- Holds the power electronics of a battery carrier as one unit that can be taken out, and draws heat from the drives' feet.
- Stands on four rubber mounts with M6 threads, on a 244 mm square; its middle is the datum.
- Four servo drives: feet 44 x 166 mm, two M4 fixing points 154 apart, 0.75 kg each.
- Contactor: foot 76 x 52, points 64 apart, 0.45 kg.
- Distribution block: foot 90 x 54, points 78 apart, 0.3 kg.
- Fuse holder: foot 60 x 16, points 48 apart.
- Splash walls leave 277 mm in one direction.
- The units are screwed on from above; nothing can be reached from below.
- Vibration from driving; damp air.
- 100 a year.

Heat and access decide this plate. Aluminium spreads the drives' heat, and it stays bare so that no paint lies between it and their feet.

At 270 mm square it fits between the walls with 3.5 mm each side. The four drives stand side by side at 60 mm pitch, with 16 mm of air between them. Contactor and distribution block lie in a row behind, and the fuse holder takes the corner that is left.

No nut can be held from below, so all 14 fixing points are M4 threads in the plate itself. At 6 mm thick they have one and a half diameters of thread, and the plate still weighs only about 1.2 kg.

Outline and holes are laser-cut, and the threads are drilled and tapped in a jig. Four 6.6 mm holes at the corners take the mounts' screws, which stay clear of every unit, so the loaded tray comes off whole.

CAD program (build123d, mm):

```python
"""Power tray."""

from collections import namedtuple
from build123d import *

Unit = namedtuple("Unit", "size holes sockets")
SERVO_DRIVE = Unit((44, 140, 110), [(0, -77), (0, 77)], [(0, 55), *[(x, y) for x in (9, -9) for y in (28, 0, -28)], (0, -55)])
CONTROL_FUSE = Unit((36, 16, 22), [(-24, 0), (24, 0)], [(-9, 0), (9, 0)])
CONTACTOR = Unit((52, 52, 65), [(-32, 0), (32, 0)], [(-14, 14), (14, 14), (-14, -14), (14, -14)])
BUS_BLOCK = Unit((66, 54, 40), [(-39, 0), (39, 0)], [(x, y) for y in (18, 0, -18) for x in (-22, 0, 22)])
PLATE = 270
PLATE_T = 6
MOUNT_PATTERN = 244
DRIVE_SPOTS = [(u, -35) for u in (-90, -30, 30, 90)]
CONTROL_FUSE_SPOT, CONTACTOR_SPOT, BUS_SPOT = (-78, 120), (-6, 86), (84, 86)
CLEAR = {3: 3.4, 4: 4.5, 5: 5.5, 6: 6.6, 8: 9, 10: 11, 12: 13.5}
SIDES = (-1, 1)
HANGING = (Align.CENTER, Align.CENTER, Align.MAX)


def corners(w, h):
    return [(sx * w / 2, sy * h / 2) for sy in SIDES for sx in SIDES]


def around(centres, pattern):
    return [(cx + x, cy + y) for cx, cy in centres for x, y in pattern]


MOUNT_HOLES = corners(MOUNT_PATTERN, MOUNT_PATTERN)
POWER_HOLES = (around(DRIVE_SPOTS, SERVO_DRIVE.holes) + around([CONTROL_FUSE_SPOT], CONTROL_FUSE.holes)
               + around([CONTACTOR_SPOT], CONTACTOR.holes) + around([BUS_SPOT], BUS_BLOCK.holes))


def holes(points, d, top=0, depth=None):
    """Holes along z, through or down from top."""
    with Locations(*[(x, y, top) for x, y in points]):
        Hole(d / 2, depth) if depth is None else Cylinder(d / 2, depth, align=HANGING, mode=Mode.SUBTRACT)


POWER_THREADS = {4: POWER_HOLES}
threads = POWER_THREADS

with BuildPart() as plate:
    with BuildSketch():
        RectangleRounded(PLATE, PLATE, 10)
    extrude(amount=PLATE_T)
    holes(MOUNT_HOLES, CLEAR[6])
    for size, points in threads.items():
        holes(points, size)

result = plate.part
```
